Guards lift this cover off a drone to change its battery packs. Heights are from the top of the belt below; the tail is at 0 degrees.

- It goes over a dome whose shoulder has a 114 mm radius about a circle of 110 mm radius at height 28. Below that the dome flares by 3 degrees.
- A 3 mm foam strip on the dome needs squeezing to 2 mm.
- M4 nuts sit in the dome's shoulder, 41 degrees up, at 90, 180 and 270 degrees.
- Three pods at −45, 0 and 45 degrees, 70, 58 and 70 mm wide, reach out through the cover up to height 41.
- A cap closes the top: four 2.9 mm screws from below on a 94 mm radius, and a foam ring from 101 to 107 mm radius, which needs a flat seat.
- A satellite receiver under the top reaches height 137.
- Sun, rain and salt. 40 a year.

At 40 a year a large thin shell is best vacuum formed, since the tool is one simple plug. ASA stands up to sun. The sheet is gloss black, so it needs no paint.

The foam asks for an even 2 mm gap, so the inside is the face that matters. I form over a male tool, which shapes that face directly. The inner shoulder radius is 116 mm, and with a 2 mm wall the outside is 118 mm. The 3 degree flare lets the shell come off the tool.

The top is flat out to 110 mm radius, which seats the cap's foam ring, and its underside clears the receiver by 7 mm. A router then trims the 170 mm opening under the cap, the raised edge toward the nose, and three notches 1 mm clear of the pods. Three 4.5 mm holes take the screws into the dome, and four of 3.4 mm those of the cap.

CAD program (FreeCAD, mm):

```python
"""Hood. The top of the belt is at z = 657, and +X points to the tail.

TAIL, NOSE and HOOD_SCREWS are angles on the whole drone, whose tail is at 315 degrees.
"""

import math

import FreeCAD as App
import Part
from FreeCAD import Vector

QUARTERS = (0, 90, 180, 270)
TAIL, NOSE = 315, 135
CLEARANCE = {3: 3.4, 4: 4.5, 5: 5.5}
SHELL_T = 2
SHELL_DRAFT = 3
CROWN, CROWN_R = (110, 685), 118
HOOD_Z, BROW_Z, HOOD_TOP, HOOD_HOLE_R = 669, 752, CROWN[1] + CROWN_R, 85
BROW = ((80, HOOD_Z), (62, 704), (19, 739), (-35, BROW_Z))
HOOD_SCREWS, HOOD_SCREW_RISE = (NOSE - 90, NOSE, NOSE + 90), 41
CAP_SCREW_R = 94
POD_Z = 681
POD_H = 34
POD_R = 6
HOOD_GAP = 1
POD_TOP = POD_Z + POD_H / 2
PODS = ((-45, 70), (0, 58), (45, 70))  # angle from the tail, width
Z = Vector(0, 0, 1)


def polar(r, angle):
    return r * math.cos(math.radians(angle)), r * math.sin(math.radians(angle))


def bolt_circle(pcd):
    return [polar(pcd / 2, 45 + a) for a in QUARTERS]


def plain(at, along, d, depth):
    return {"at": at, "along": along, "d": d, "depth": depth}


def drill(piece, holes):
    """Cuts plain holes into the piece."""
    for hole in holes:
        length = hole["depth"] - 0.3 * hole["d"]
        piece = piece.cut(Part.makeCylinder(hole["d"] / 2, length, hole["at"], hole["along"]))
    return piece


def dome_r(r, z):
    """Radius at height z of the shell whose shoulder has the radius r."""
    knee = polar(r, SHELL_DRAFT)
    if z < CROWN[1] + knee[1]:
        return CROWN[0] + knee[0] + (CROWN[1] + knee[1] - z) * math.tan(math.radians(SHELL_DRAFT))
    return CROWN[0] + math.sqrt(r * r - (z - CROWN[1]) ** 2)


def dome(r, bottom):
    """The solid dome with the shoulder radius r."""

    def on_arc(angle):
        x, z = polar(r, angle)
        return Vector(CROWN[0] + x, 0, CROWN[1] + z)

    knee, top = on_arc(SHELL_DRAFT), on_arc(90)
    foot = Vector(dome_r(r, bottom), 0, bottom)
    lines = Part.makePolygon([top, Vector(0, 0, CROWN[1] + r), Vector(0, 0, bottom), foot, knee])
    shoulder = Part.Arc(knee, on_arc((SHELL_DRAFT + 90) / 2), top).toShape()
    half = Part.Face(Part.Wire(lines.Edges + [shoulder]))
    return half.revolve(Vector(0, 0, 0), Z, 360)


def shoulder_holes(r, d, turn=0):
    x, z = polar(r + 0.5, HOOD_SCREW_RISE)
    out, up = polar(1, HOOD_SCREW_RISE)
    holes = []
    for angle in HOOD_SCREWS:
        at = Vector(*polar(CROWN[0] + x, angle - turn), CROWN[1] + z)
        outward = Vector(*polar(out, angle - turn), up)
        holes.append(plain(at, -outward, d, 6))
    return holes


HOOD_HOLES = shoulder_holes(CROWN_R, CLEARANCE[4], TAIL) + [
    plain(Vector(*p, HOOD_TOP), -Z, 3.4, 5) for p in bolt_circle(2 * CAP_SCREW_R)
]


def arch(width, grow, r=POD_R):
    """The opening for a pod at the tail, grown at its sides and top, and open below."""
    w, h = width + 2 * grow, 2 * POD_H
    block = Part.makeBox(40, w, h, Vector(200, -w / 2, POD_TOP + grow - h))
    return block.makeFillet(r, [e for e in block.Edges if e.BoundBox.XLength > 39])


def brow():
    """What is cut from the hood toward the nose."""

    def at(x, z):
        return Vector(x, -250, z)

    lines = Part.makePolygon([
        at(*BROW[3]),
        at(-250, BROW_Z),
        at(-250, HOOD_Z - 9),
        at(BROW[0][0] + 4.6, HOOD_Z - 9),
        at(*BROW[1]),
    ])
    arc = Part.Arc(*[at(*p) for p in BROW[1:]]).toShape()
    return Part.Face(Part.Wire(lines.Edges + [arc])).extrude(Vector(0, 500, 0))


def make_hood():
    hood = dome(CROWN_R, HOOD_Z)
    hood = hood.cut(dome(CROWN_R - SHELL_T, HOOD_Z - 1))
    hood = hood.cut(Part.makeCylinder(HOOD_HOLE_R, HOOD_TOP + 1))
    hood = hood.cut(brow())
    for angle, width in PODS:
        hood = hood.cut(arch(width, HOOD_GAP).rotated(Vector(0, 0, 0), Z, angle))
    return drill(hood, HOOD_HOLES)


result = make_hood()
Part.show(result)
```
